Please design the cover that closes the underside of a hollow drone arm and holds its light. It carries no flight load, but every gram counts.

Datum: the rotor axis at floor level, x outward, z up. The arm's lower edge is at z 49.5 at x -13 and rises 0.114 mm per mm toward the body. The arm is 16 mm wide at x -15 and 28 mm at x -95. Outboard, the cover ends at a round cap of 8 mm radius about (-9.5, 0); inboard, at the body's side, which crosses the axis at x -70.4 at 52°.

Three arm bosses, 2.8 mm across, end 0.7 mm below the edge at (-22.5, 0), (-70, 8) and (-56, -7.9). They have pilots for 1.2 x 5 mm screws.

A clear lens shows through below. It is centred at x -46.5, with end radii of 3.6 mm (outboard) and 4.4 mm, 31 mm apart. Its flange rests 3 mm below the arm's edge. Yearly need: 200,000.

With no load to carry, the cover can be thin. I mould it in PP, which is light and tough, with a 0.75 mm wall.

It is a shallow tray, 3.8 mm deep, that follows the arm's taper and rising edge. That depth puts its floor just where the lens flange has to rest. The lens drops through a window with 0.2 mm of play all round and needs no fastening of its own here.

The sides lean inward toward the floor, which gives ample draft. Both ends keep 0.2 mm from the cap and the body, so tolerances don't force the cover out of place.

Each screw sits in a well, with 1.2 mm of material under its head. That leaves 3.8 mm of a 5 mm screw in the arm. The top of each well is recessed 0.4 mm round the arm's boss, and this locates the cover before the screws go in.

The part in build123d (millimetres):

```python
"""Arm cover A."""

import functools
import math
from build123d import *

WALL = 0.9
COVER_WALL = 0.75
DRAFT = 0.7
SMALL_CLEAR = 1.4
SMALL_WELL = 2.7
BOSS_D = 2.9
ROTOR_XY = 80  # the rotors stand on a square
ARM_ANGLE = 52  # from the long axis
SIDE_Y = 24.5
SEAM_Z, SEAM_KNEE, SEAM_RISE = 49.5, 13, 0.114
BEAM_S = (15, 95)
BEAM_HALF = (8, 14)
COVER_DEPTH, COVER_START, COVER_GAP = 3.8, 14.2, 0.2
COVER_SCREWS = [(-22.5, 0), (-70, 8), (-56, -7.9)]
LENS_S = 46.5
LENS_SPAN = 31
LENS_R = (3.6, 4.4)
LOBE_S = 9.5
LOBE_R = 8


def slope(degrees):
    return math.tan(math.radians(degrees))


def between(x, xs, ys):
    """The straight line through two points, at x."""
    return ys[0] + (ys[1] - ys[0]) * (x - xs[0]) / (xs[1] - xs[0])


def rect(x0, x1, y0, y1):
    return [(x0, y0), (x1, y0), (x1, y1), (x0, y1)]


def inset(points, by):
    """The polygon with each side moved inward."""
    corners = [Vector(*p) for p in points]
    turn = math.copysign(1, sum(a.cross(b).Z for a, b in zip(corners, corners[1:] + corners[:1])))
    normals = [Vector(0, 0, turn).cross(b - a).normalized() for a, b in zip(corners, corners[1:] + corners[:1])]
    moved = [p + (m + n) * (by / (1 + m.dot(n))) for p, m, n in zip(corners, normals[-1:] + normals, normals)]
    return [(p.X, p.Y) for p in moved]


def level(points, z):
    return Wire.make_polygon([(x, y, z) for x, y in points])


def ruled(*wires):
    return Solid.make_loft(list(wires), ruled=True)


def rib(points, root, tip, draft=DRAFT):
    """A prism along z that has this outline at its tip and grows toward its root."""
    if not draft:
        return Solid.extrude(Face(level(points, root)), (0, 0, tip - root))
    return ruled(level(inset(points, -abs(tip - root) * slope(draft)), root), level(points, tip))


def turned(profile, x=0, y=0):
    """A solid of revolution about an upright axis, from (r, z) corners."""
    return Pos(x, y) * Solid.revolve(Face(Wire.make_polygon([(r, 0, z) for r, z in profile])), 360, Axis.Z)


def post(d, root, tip, x=0, y=0, draft=DRAFT):
    """A round boss or core pin along z, d across at its tip."""
    return turned([(0, root), (d / 2 + abs(tip - root) * slope(draft), root), (d / 2, tip), (0, tip)], x, y)


def bore(d, mouth, end, x=0, y=0, lead=0.2):
    """A straight hole with a lead-in at its mouth."""
    way = math.copysign(1, end - mouth)
    return turned([(0, mouth), (d / 2 + lead, mouth), (d / 2, mouth + way * lead), (d / 2, end), (0, end)], x, y)


class Post(BasePartObject):
    def __init__(self, d, root, tip, draft=DRAFT, mode=Mode.ADD):
        super().__init__(Part([post(d, root, tip, draft=draft)]), mode=mode)


class Bore(BasePartObject):
    def __init__(self, d, mouth, end, lead=0.2, mode=Mode.SUBTRACT):
        super().__init__(Part([bore(d, mouth, end, lead=lead)]), mode=mode)


ARM_PLACE = Pos(ROTOR_XY, ROTOR_XY) * Rot(0, 0, ARM_ANGLE)  # the rear right arm
IN_ARM = ARM_PLACE.inverse()  # the fuselage's frame as that arm sees it


def seam_z(s):
    return SEAM_Z + max(s - SEAM_KNEE, 0) * SEAM_RISE


def cover_boss_z(x):
    """Where a boss of the arm stands on the cover's."""
    return seam_z(-x) - 0.7


def lens_wire(grow, z):
    """The outline of the light lens, wider toward the fuselage."""
    half, (small, large) = LENS_SPAN / 2, (r + grow for r in LENS_R)
    p = [Vector(x, y, z) for x, y in ((half, -small), (half + small, 0), (half, small), (-half, large), (-half - large, 0), (-half, -large))]
    return Wire([Edge.make_three_point_arc(*p[:3]), Edge.make_line(p[2], p[3]), Edge.make_three_point_arc(*p[3:]), Edge.make_line(p[5], p[0])])


@functools.cache
def cover_body(depth):
    """The arm cover's outside (depth 0) or the room at that depth in it."""
    wires = []
    for s in (COVER_START + depth, BEAM_S[1]):
        half, seam = between(s, BEAM_S, BEAM_HALF) - depth, seam_z(s)
        side = [(half + 0.2 * 0.5 * bool(depth), seam + 0.5 * bool(depth)), (half - 0.2 * (COVER_DEPTH - depth), seam - COVER_DEPTH + depth)]
        wires.append(Wire.make_polygon([(-s, y, z) for y, z in side + [(-y, z) for y, z in side[::-1]]]))
    with BuildPart() as body:
        add(ruled(*wires))
        add(IN_ARM * rib(rect(-50, 150, -50, SIDE_Y + COVER_GAP + depth), 45, 62, 1), mode=Mode.SUBTRACT)
        with Locations((-LOBE_S, 0)):
            Post(2 * (LOBE_R + COVER_GAP + depth), 44, 52, 1, Mode.SUBTRACT)
    return body.part


@functools.cache
def make_arm_cover_a():
    with BuildPart() as cover:
        add(cover_body(0))
        add(cover_body(COVER_WALL), mode=Mode.SUBTRACT)
        with BuildPart() as bosses:
            for x, y in COVER_SCREWS:
                with Locations((x, y)):
                    Post(SMALL_WELL + 2 * COVER_WALL, 44, cover_boss_z(x) + 0.4)
            add(cover_body(WALL / 2), mode=Mode.INTERSECT)
        for x, y in COVER_SCREWS:
            seat = cover_boss_z(x)
            with Locations((x, y)):
                Post(SMALL_WELL - 0.1, seat - 5, seat - 1.2, mode=Mode.SUBTRACT)
                Bore(SMALL_CLEAR, seat - 1.2, seat, 0.1)
                Post(BOSS_D + 0.05, seat + 2, seat, 5, Mode.SUBTRACT)  # takes the arm's boss
        add(Pos(-LENS_S, 0) * Solid.extrude(Face(lens_wire(0.2, 44)), (0, 0, 14)), mode=Mode.SUBTRACT)
    return cover.part


result = make_arm_cover_a()
```
